We need 6,000 of these a year, two for each nitrogen flow controller, to join the unit's block to the tool's gas line at inlet and outlet. Measured from the block's end face, the part enters a 9/16-18 port threaded from 2.6 to 12.2 mm deep, behind a 15.2 mm counterbore that houses a 12 x 2 mm O-ring, and at the inlet a spring presses a 12.7 mm filter screen onto its inner end, 10 mm deep. Outward it offers a 1/4 inch male face seal, also 9/16-18, with the sealing bead on a 7.85 mm circle and at most 29 mm of reach; the port axis is 12.7 mm above the mounting face, the gas ranges from vacuum to 10 bar, a spanner must hold the part while the line is tightened, and it is washed ultrasonically.

One end seals on rubber and the other on a metal gasket, so this is a double-ended turned part. I make it from 19.05 mm hexagon bar in 316L, which bears washing. The spanner flats then come with the bar, and their corners reach 11.0 mm from the axis, 1.7 mm clear of the mounting face at any angle.

On the block side a 12 mm neck carries the O-ring. The gap to the counterbore is (15.2 - 12) / 2 = 1.6 mm, which squeezes the 2 mm cord by 20%, and the hexagon closes the gland metal to metal. The stud is 10 mm long, so its end is the screen's seat. At 10 bar the gas pushes with 1 MPa x 181 mm² = 181 N, little for this thread.

On the line side a 12.2 mm neck gives the threading tool its run-out. The bead is 0.4 mm high and 1.6 mm wide. The end reaches 21.3 mm from the block, and a 4.6 mm bore runs through. Electropolishing finishes the part.

CAD program (OpenSCAD, mm):

```openscad
// Fitting.

$fn = 96;
eps = 0.01;

PORT_D = 14.29;
PORT_GLAND_H = 2.6;
PORT_RING = [12, 2];
HEX_AF = 19.05;
HEX_L = 8.6;
END_L = 12.3;
END_NECK_D = 12.2;
END_NECK_L = 2.7;
THREAD_CHAMFER = 1;
GAS_BORE = 4.6;
BEAD_D = 7.85;
BEAD_H = 0.4;
BEAD_W = 1.6;
STUD_L = 10;  // straight-thread O-ring stud, SAE J1926 size 6

face = HEX_L + END_L;

// A round feature on the z axis.
module rod(d, z0, z1) {
    translate([0, 0, z0])
        cylinder(d = d, h = z1 - z0);
}

// A hexagonal bar with a 30 degree chamfer on the corners of both ends.
module hexagon(af, h) {
    r0 = af / 2 - 0.1;
    r1 = r0 + af / 10;
    rise = (r1 - r0) * tan(30);
    intersection() {
        translate([0, 0, -eps])
            cylinder(r = af / 2 / cos(30), h = h + 2 * eps, $fn = 6);
        rotate_extrude()
            polygon([[0, 0], [r0, 0], [r1, rise], [r1, h - rise], [r0, h], [0, h]]);
    }
}

// A raised ring with an arc profile on the end face.
module bead() {
    r = BEAD_W * BEAD_W / (8 * BEAD_H) + BEAD_H / 2;
    half = asin(BEAD_W / 2 / r);
    steps = 24;
    rotate_extrude()
        polygon(concat(
            [[(BEAD_D + BEAD_W) / 2, face - eps]],
            [for (i = [0 : steps])
                let (a = 90 - half + 2 * half * i / steps)
                [BEAD_D / 2 + r * cos(a), face + BEAD_H - r + r * sin(a)]],
            [[(BEAD_D - BEAD_W) / 2, face - eps]]
        ));
}

difference() {
    union() {
        hull() {
            rod(PORT_D, -STUD_L + THREAD_CHAMFER, -PORT_GLAND_H);
            rod(PORT_D - 2 * THREAD_CHAMFER, -STUD_L, -PORT_GLAND_H);
        }
        hull() {
            rod(PORT_D, HEX_L + END_NECK_L, face - THREAD_CHAMFER);
            rod(PORT_D - 2 * THREAD_CHAMFER, HEX_L + END_NECK_L, face);
        }
        rod(PORT_RING[0], -PORT_GLAND_H - eps, eps);
        hexagon(HEX_AF, HEX_L);
        rod(END_NECK_D, HEX_L - eps, HEX_L + END_NECK_L + eps);
        bead();
    }
    rod(GAS_BORE, -STUD_L - 1, face + BEAD_H + 1);
}
```
